Two places in a magnetic gripper need a piece that leads the flux of a ring magnet, 19 x 10 x 4 mm, and one part should serve both. In the piston, take z = 0 as the plastic shoulder round a 10 mm bore, which the end of the steel rod fills flush. The part lies there in a 16.2 mm pocket, 1.3 mm deep, under the 9.5 mm head of an M5 screw, and clamps the piston to its rod against 280 N. The magnet is bonded on top at z = 1.5 and surrounds the screw head. In the cap, the part is bonded into a pocket 16.2 mm wide and 1.5 mm deep. It faces the magnet across 0.8 mm and must draw it with well over the 1.5 N that the moving parts weigh. Damp air is possible. At 1,500 grippers a year, that makes 3,000.

Both jobs want soft magnetic steel. Free-cutting steel carries the flux and can be turned and parted from bar in one chucking, which keeps 3,000 a year cheap. Zinc plating protects it from damp.

The disc is 16 mm across, for an easy fit in both pockets, and 1.5 mm thick. In the cap it ends flush. In the piston it stands 0.2 mm out of its pocket, so the magnet sits on steel. The pull between magnet and cap disc is estimated at 11 N, to be measured.

A 5.3 mm hole passes the M5 screw and leaves a seat for its head. Beyond the 10 mm bore the disc bears on about 120 mm² of plastic, which 280 N loads with 2.3 MPa. Most of the screw's preload goes into the rod's end, not into the plastic. The edges of one face are broken by 0.3 mm. The hole has no use in the cap, but one part for both places saves a second set-up.

The model, in FreeCAD:

```python
"""Pole disc. Leads the ring magnet's flux."""

import FreeCAD as App
import Part
from FreeCAD import Vector

LEAD_IN = 0.3
DISC_D, DISC_HOLE, DISC_T = 16, 5.3, 1.5  # one holds the piston under the ring magnet, one is the keeper in the cap

disc = Part.makeCylinder(DISC_D / 2, DISC_T)
disc = disc.cut(Part.makeCylinder(DISC_HOLE / 2, DISC_T))
top_edges = [e for e in disc.Edges if abs(e.CenterOfMass.z - DISC_T) < 0.001]
disc = disc.makeChamfer(LEAD_IN, top_edges)

result = disc
Part.show(result)
```
